- Sits in the filler mouth of a drone's 40 L spray tank, and keeps leaves and lumps out while the tank is filled from a can or hose. A finer filter follows at the pumps.
- The mouth's ring has a bore of 194 mm. Round its top is a recess, 206 mm in diameter and 2 mm deep, and a screwed cap closes over it.
- With 40 L in the tank, the liquid stands about 100 mm below the recess's floor. The user should be able to see that level.
- Air must leave the tank while liquid enters.
- It lifts out by hand for rinsing.
- Pesticide and fertiliser; 200 a year.

A cup does the straining and also serves as the level mark: it is 102 mm deep, so its floor gets wet just as the tank reaches 40 L.

The rim is 205 mm across and 2 mm thick, and lies flush in the recess, out of the cap's way. The cup is 182 mm wide at the top and narrows by 6 mm a side, which frees it from the mould and from the mouth.

An upright fin in the middle of the floor, inside the ring of slots, lets finger and thumb pinch it from both sides and lift the strainer out. Without it a hand would find no hold: the flush rim has only 0.5 mm round it, too little for a fingertip, and the cup's smooth wall is slippery when wet. The fin is 40 mm wide and 50 mm high, so its top stands 50 mm above the liquid in a full tank. It is 2 mm thick at its foot and thins to 1.1 mm at its top, which frees it from the mould.

Thirty radial slots, 1.5 mm wide and 50 mm long, open about 2,240 mm² of floor. With 100 mm of liquid above them they pass 0.6 x 2,240 mm² x 1.4 m/s = 1.9 L/s, faster than anyone pours.

Air can't rise through a full cup. Twelve curved slots in the rim let it out instead, in the 6 mm between the cup and the ring's bore. Polypropylene resists the chemicals, and every wall but the tapered fin is close to 2 mm, so it moulds evenly.

CAD program (build123d, mm):

```python
"""Strainer."""

from build123d import *

STRAINER_DEEP, STRAINER_WALL, STRAINER_RIM, STRAINER_SLOTS = 102, 2, 205, 30  # the tank is full, with 40 litres, when the liquid wets the strainer's floor
STRAINER_D, STRAINER_SLOT, STRAINER_VENTS = 182, 1.5, (12, 94, 24)  # slots in the rim let the air out round the cup: number, radius and arc
STRAINER_FIN = (40, 2, 50)  # on the floor, to lift it out by: width, thickness at the foot and height


def outline(corners, radius=0):
    """A flat face through corners (x, y) or (x, y, radius)."""
    face = Face(Wire.make_polygon([c[:2] for c in corners]))
    for corner in corners:
        if size := corner[2] if len(corner) > 2 else radius:
            face = face.fillet_2d(size, [face.vertices().sort_by_distance((*corner[:2], 0))[0]])
    return face if face.normal_at().Z > 0 else -face


def turned(corners, radius=0):
    """A solid of revolution about z, from corners (radius, z)."""
    return Solid.revolve(Plane.XZ * outline(corners, radius), 360, Axis.Z)


r, wall, deep, (vents, vent_r, arc) = STRAINER_D / 2, STRAINER_WALL, STRAINER_DEEP, STRAINER_VENTS
with BuildPart() as strainer:
    add(turned([(0, -deep), (r - 6, -deep, 6), (r, 0), (STRAINER_RIM / 2, 0), (STRAINER_RIM / 2, wall), (r - wall + 0.2, wall), (r - 6 - wall + 0.2, wall - deep, 4), (0, wall - deep)]))
    with BuildSketch(Plane.XY.offset(wall - deep)):
        SlotOverall(*STRAINER_FIN[:2])
    extrude(amount=STRAINER_FIN[2], taper=0.5)
    with BuildSketch(Plane.XY.offset(-deep)), PolarLocations(0.56 * r, STRAINER_SLOTS):
        SlotOverall(0.55 * r, STRAINER_SLOT)
    extrude(amount=wall, mode=Mode.SUBTRACT)
    with BuildSketch():
        for k in range(vents):
            SlotArc(Edge.make_circle(vent_r, start_angle=(k + 0.5) * 360 / vents - arc / 2, end_angle=(k + 0.5) * 360 / vents + arc / 2), STRAINER_SLOT)
    extrude(amount=wall, mode=Mode.SUBTRACT)

result = strainer.part
```
